- Right-handed propeller for a flooded electric thruster, run both ways at up to 3,800 rpm. It should give 50 N at 0.5 N m; peak torque is 0.7 N m.
- Datum: the flat tail end of the motor's rotor, with distances counted toward the nose.
- The rotor is 35 mm across and 25 mm long. Its end has two M3 threads, 10 mm either side of the axis, and four 4 mm through holes at 8 mm radius, 60 degrees from the line of the screws. Air and silt must leave through these.
- Fixed hub ahead: 40 mm across, starting at 27 mm. Fixed tail cone behind: 40 mm across, starting at -4 mm; it is hollow and open toward the propeller, 36 mm across inside.
- Duct bore: 85 mm.
- Silty fresh water and sea. Crews change the propeller from the tail.
- Yearly need: 120.

The rotor sits where a hub would be, so the propeller becomes a cup over it. The cup is 40 mm across, flush with the fixed hub and cone, and leaves 1 mm to each. Its bore is 35.6 mm, with 0.3 mm of play round the rotor, and its floor is 3 mm thick. Two M3 screws from the tail carry the torque: 0.7 N m at 10 mm radius is 35 N each. Their button heads, 1.65 mm high, reach into the hollow cone. Four 4 mm holes continue the rotor's own.

Three blades with 75 mm pitch reach 83 mm across, 1 mm clear of the duct. Their sections are ellipses, alike at both edges, because the propeller also runs astern. Near the hub they are 19 mm long and 3.2 mm thick. A third of the thrust acting 11 mm out bends them there with about 10 MPa, which PA12 carries. The blades' flat inner ends lie 18 mm from the axis, wholly within the cup's wall. From 19 mm, the last 2 mm at each edge would stand up to 0.7 mm off the round cup and leave a notch where a crack can start.

Sintering makes cup and twisted blades in one piece without a mould.

CAD program (CadQuery, mm):

```python
"""Propeller RH."""

import math
import cadquery as cq

SIDES = (-1, 1)  # either side of the axis
CLEAR = {2: 2.4, 2.2: 2.5, 2.5: 2.9, 2.9: 3.3, 3: 3.4, 4: 4.5, 5: 5.5}


def circle_of(d, count, start=0):
    return [(d / 2 * math.cos(a), d / 2 * math.sin(a)) for a in (math.radians(start + 360 * k / count) for k in range(count))]


def mirrored(points):
    return [(side * x, y) for side in SIDES for x, y in points]


DUCT_L = 44
HUB_R = 20
SINTER_PLAY = 0.3
MAGNET_RING = (35, 32.6)
ROTOR_Z = (-7, -2)
PROP_R, PROP_PITCH, BLADES, BLADE_Z, PROP_Z = 41.5, 75, 3, 2, (-10, 19)
BLADE_ROWS = [(18, 19, 3.2), (30, 17, 2.4), (42.5, 11, 1.8)]  # radius, chord, thickness; the first lies within the cup's wall, edges and all
PROP_SCREWS = mirrored([(10, 0)])
FLUSH_D, FLUSH_HOLES = 4, mirrored(circle_of(16, 1, 60) + circle_of(16, 1, -60))  # through rotor base and propeller, close to the hub: air and silt leave here


def make_propeller():
    """Three blades of even pitch on a cup that covers the rotor; right-handed. z runs toward the nose, and the rotor's flat tail end lies at z = -7."""
    sections = [
        cq.Workplane("YZ", origin=(r, 0, BLADE_Z))
        .ellipse(chord / 2, thickness / 2, math.degrees(math.atan2(PROP_PITCH, 2 * math.pi * r)))
        .val()
        for r, chord, thickness in BLADE_ROWS
    ]
    disc = cq.Workplane("XY").circle(PROP_R).extrude(DUCT_L / 2, both=True).rotate((0, 0, 0), (0, 0, 1), 180)
    blade = cq.Workplane(obj=cq.Solid.makeLoft(sections)).intersect(disc)

    tail = cq.Workplane("XY", origin=(0, 0, PROP_Z[0]))
    nose = cq.Workplane("XY", origin=(0, 0, PROP_Z[1]))
    propeller = tail.circle(HUB_R).extrude(PROP_Z[1] - PROP_Z[0]).faces("<Z").edges().fillet(1.5)
    for k in range(BLADES):
        propeller = propeller.union(blade.rotate((0, 0, 0), (0, 0, 1), 350 + 360 * k / BLADES))

    return (
        propeller
        .copyWorkplane(nose).circle(MAGNET_RING[0] / 2 + SINTER_PLAY).cutBlind(ROTOR_Z[0] - PROP_Z[1])
        .copyWorkplane(tail).pushPoints(PROP_SCREWS).circle(CLEAR[3] / 2).cutBlind(4)
        .copyWorkplane(tail).pushPoints(FLUSH_HOLES).circle(FLUSH_D / 2).cutBlind(4)
    )


result = make_propeller()
```
